Please design the far side wall of the blast chamber in a roller conveyor shot blasting machine; 20 a year. Measure x from the rear end plate's inner face, heights from the shop floor.

- Front end plate: x = 1,580. Roof edge: 2,176 high. Hopper edge: about 545. Tops of the two corner feet: -110.
- Five rollers pass through in felts 110.4 mm across, from x = 148.1 at 323.85 pitch, 717.2 high. Their bearings may bring the whole 49 kN of the heaviest piece.
- A blast wheel's pad opening, 174 wide and 710 high, is centred at x = 385, height 1,435.
- Wear tiles are changed from inside. Their M12 bolts reach 9 mm past them, at heights 1,010 and 1,860, x = 46, 233, 537, 849, 1,164 and 1,444. Wear strips: x = 310 and 1,270, heights 645, 875 and 2,025.
- Chain guard: one M8 at x = 790, height 830.
- Below the hopper's edge, wheel units reach out between x = 190 and 1,390.

This wall carries five rollers, a blast wheel and its own lining, so most of the work is in placing holes. I laser-cut it from 10 mm S235 plate: outline, legs and openings come in one cut, with no tooling. Then 18 holes are tapped M12 and one M8.

The thickness comes from the liner bolts. They get 9 mm of thread, about five turns; 6 mm plate would give little more than three. With the threads in the wall, a tile comes off from inside and nobody has to hold a nut outside.

The roller holes are 110.5 mm, to take the felts. The wheel's port matches the pad's opening, 174 × 710 mm, so no edge stands in the stream.

Each end runs down into a leg only 100 mm wide, because the wheel units under the hopper start 90 mm further in. That is enough for the work: 49 kN on two legs of 100 × 10 mm is 25 MPa.

The model, in build123d:

```python
"""Far chamber wall.

x counts from the machine's entrance, so the rear end plate's inner face, the brief's x = 0, lies at x = -3830.
y = 0 is the wall's inner face, and z is the height above the shop floor.
"""

from math import atan2, cos, degrees, dist, radians, sin, tan
from build123d import *

LEDGE = -120
PILLOW_HEIGHT = 57.2
FLANGE_SPIGOT = 110
CHAIN_12B = (19.05, 12.07, 11, 16)
BAY, HALF_WIDTH = 320, 1200  # a housing is one bay long for each of its rollers
SPROCKET_TEETH = 18
ROLLER_LINKS = 52
PITCH = (ROLLER_LINKS - SPROCKET_TEETH) / 2 * CHAIN_12B[0]  # whole links lie taut from roller to roller
VESTIBULE_ROLLERS = 7
CHAMBER_ROLLERS = 5
CLEANER_ROLLERS = 10
INNER_ROLLERS = VESTIBULE_ROLLERS + CHAMBER_ROLLERS + CLEANER_ROLLERS
CHAMBER_FRONT = -VESTIBULE_ROLLERS * BAY
CHAMBER_REAR = CHAMBER_FRONT - CHAMBER_ROLLERS * BAY
EXIT_X = -INNER_ROLLERS * BAY
INNER_START = (EXIT_X - INNER_ROLLERS * PITCH) / 2
RAIL_TOP = 660
FOOT_T = 10
ROLLER_Z = RAIL_TOP + PILLOW_HEIGHT
GUARD_TOP = 808
INNER_GUARD_BOLT_Z = GUARD_TOP + 22
INNER_GUARD_L = -EXIT_X / 2
CHAMBER_T = 10
LINER_T = 10
SILL = 540
CHAMBER_TOP = 2600
SHOULDER_SLOPE, CROWN_HALF = 30, 480
EAVES = CHAMBER_TOP - (HALF_WIDTH - CROWN_HALF) * tan(radians(SHOULDER_SLOPE))
NARROW_LEG = (100, 100)
LINER_PLAY = 1
PORT_TILE_W, TILE_HALF, SHOULDER_TILE_HALF = 304, 460, 398  # the tiles beside a port, half heights
TILE_FILLS = {390: (320, 70), 560: (310, 250), 600: (350, 250), 630: (320, 310), 640: (320, 320), 700: (350, 350), 880: (320, 310, 250)}  # a gap and its tiles
TILE_BOLT_IN = 35
STRIP_BOLTS_X = (-480, 480)
LINER_END = CHAMBER_T + LINER_T + LINER_PLAY  # the tiles lap over the gable liners
CASE_HALF = 100
CASE_FOOT_HALF = 355
CASE_BACK_T = 20
CASE_FRONT_T = 10
CASE_ROOM = (CASE_FRONT_T - CASE_HALF, CASE_HALF - CASE_BACK_T)
CASE_MIDDLE = sum(CASE_ROOM) / 2
PORT_PLAY = 2
SIDE_WHEEL_Z = 1435
LINER_STRIPS = {"Eaves liner": ("wall", TILE_HALF, 725, 590), "Upper roller liner": ("wall", ROLLER_Z - SIDE_WHEEL_Z, -TILE_HALF, -560),
                "Lower roller liner": ("wall", -855, ROLLER_Z - SIDE_WHEEL_Z, -790), "Trough liner": ("hopper", -700, -TILE_HALF, -540)}
WHEELS = [("roof", 0, -2950, 1, 0), ("shoulder", -1, -2920, -1, 60), ("wall", -1, -3200, 1, -90), ("hopper", -1, -3200, -1, 105), ("shoulder", 1, -2820, -1, -60),
          ("wall", 1, -3450, -1, -90), ("hopper", 1, -2560, 1, 105), ("hopper", 1, -3520, -1, -105)]
CUT = Mode.SUBTRACT
WAYS = {"X": (1, 0, 0), "Y": (0, 1, 0), "Z": (0, 0, 1)}
SIDES = (-1, 1)


def across(axis, at):
    """The sketch plane square to an axis; its coordinates are (y, z), (x, z) or (x, y)."""
    return {"X": Plane.YZ.offset(at), "Y": Plane.XZ.offset(-at), "Z": Plane.XY.offset(at)}[axis]


def radial(r, angle, about=(0, 0)):
    return about[0] + r * cos(radians(angle)), about[1] + r * sin(radians(angle))


def heading(a, b):
    return degrees(atan2(b[1] - a[1], b[0] - a[0]))


def rectangle(u0, u1, v0, v1, r=0):
    return [(u0, v0, r), (u1, v0, r), (u1, v1, r), (u0, v1, r)]


def outline(plane, corners):
    """A sketch through corners (u, v) or (u, v, radius)."""
    ends = []
    for before, p, after in zip([corners[-1], *corners], corners, [*corners[1:], corners[0]]):
        r = p[2] if len(p) > 2 else 0
        turn = (heading(p, after) - heading(before, p) + 180) % 360 - 180
        reach, rise = r * tan(radians(abs(turn) / 2)), r / cos(radians(turn / 2)) - r
        inward = heading(before, p) + turn / 2 + (90 if turn > 0 else -90)
        ends.append((radial(reach, heading(p, before), p), radial(rise, inward, p), radial(reach, heading(p, after), p)))
    with BuildSketch(plane) as sketch:
        with BuildLine():
            for (a, middle, b), following in zip(ends, [*ends[1:], ends[0]]):
                if dist(a, b) > 1e-6:
                    ThreePointArc(a, middle, b)
                if dist(b, following[0]) > 1e-6:
                    Line(b, following[0])
        make_face()
    return sketch.sketch


def prism(axis, corners, a, b, mode=Mode.ADD):
    extrude(outline(across(axis, a), corners), amount=b - a, dir=WAYS[axis], mode=mode)


def rounds(axis, centres, d, a, b, bore=0, mode=Mode.ADD):
    with BuildSketch(across(axis, a)) as sketch:
        with Locations(*centres):
            Circle(d / 2)
            if bore:
                Circle(bore / 2, mode=CUT)
    extrude(sketch.sketch, amount=b - a, dir=WAYS[axis], mode=mode)


def holes(axis, centres, d, a, b):
    rounds(axis, centres, d, a, b, mode=CUT)


def stations(count):
    return [PITCH * (k + 0.5) for k in range(count)]


def inner_stations(rear, front):
    return [INNER_START + x for x in stations(INNER_ROLLERS) if rear < INNER_START + x < front]


def guard_bolts(length):
    return [(x, INNER_GUARD_BOLT_Z) for x in (1.5 * BAY, length - 1.5 * BAY)]


def port_middles(wall, side):
    return sorted(x + motor * CASE_MIDDLE for on, at, x, motor, _ in WHEELS if (on, at) == (wall, side))


def port_outline(x, y=0):
    half = CASE_ROOM[1] - CASE_MIDDLE + PORT_PLAY
    return rectangle(x - half, x + half, y - CASE_FOOT_HALF, y + CASE_FOOT_HALF, 8)


def tile_row(wall, side):
    """Two like tiles meet at each port, and plain ones fill the rest. Gives the middle of each, its width, and the side on which its port lies."""
    ports = port_middles(wall, side)
    row = [(x - s * PORT_TILE_W / 2, PORT_TILE_W, s) for x in ports for s in SIDES]
    seams = [CHAMBER_REAR + LINER_END, *(x + s * PORT_TILE_W for x in ports for s in SIDES), CHAMBER_FRONT - LINER_END]
    for start, end in zip(seams[::2], seams[1::2]):
        widths = TILE_FILLS.get(end - start, [end - start])
        row += [(start + sum(widths[:k]) + width / 2, width, 0) for k, width in enumerate(widths) if width]
    return row


def tile_half(wall):
    return SHOULDER_TILE_HALF if wall == "shoulder" else TILE_HALF


def tile_bolts(half, x=0):
    return [(x, s * (half - TILE_BOLT_IN)) for s in SIDES]


CHAMBER_MIDDLE = (CHAMBER_REAR + CHAMBER_FRONT) / 2


def liner_threads(wall, side):
    """Where the bolts of its tiles and strips go into a wall."""
    strips = [(CHAMBER_MIDDLE + x, -side * y) for on, _, _, y in LINER_STRIPS.values() if on == wall for x in STRIP_BOLTS_X]
    return [p for x, *_ in tile_row(wall, side) for p in tile_bolts(tile_half(wall), x)] + strips


def side_wall(rear, front, t, top, rear_leg=None, front_leg=None):
    """A wall from y = 0 to t with its legs, the rollers' holes and the tapped holes of the chain guard."""
    prism("Y", rectangle(rear, front, SILL, top), 0, t)
    for x, way, leg in ((rear, 1, rear_leg), (front, -1, front_leg)):
        if leg:
            prism("Y", [(x, SILL), (x, LEDGE + FOOT_T), (x + way * leg[1], LEDGE + FOOT_T), (x + way * leg[0], SILL)], 0, t)
    holes("Y", [(x, ROLLER_Z) for x in inner_stations(rear, front)], FLANGE_SPIGOT + 0.5, 0, t)
    taps = [(start + x, z) for start in (EXIT_X, -INNER_GUARD_L) for x, z in guard_bolts(INNER_GUARD_L)]
    holes("Y", [(x, z) for x, z in taps if rear < x < front], 8, 0, t)


side = 1
rear_leg = NARROW_LEG
front_leg = NARROW_LEG

with BuildPart() as part:
    top = EAVES - CHAMBER_T * cos(radians(SHOULDER_SLOPE))
    side_wall(CHAMBER_REAR + CHAMBER_T, CHAMBER_FRONT - CHAMBER_T, CHAMBER_T, top, rear_leg, front_leg)
    prism("Y", port_outline(*port_middles("wall", side), SIDE_WHEEL_Z), 0, CHAMBER_T, CUT)
    holes("Y", [(x, SIDE_WHEEL_Z - side * y) for x, y in liner_threads("wall", side)], 12, 0, CHAMBER_T)

result = part.part
```
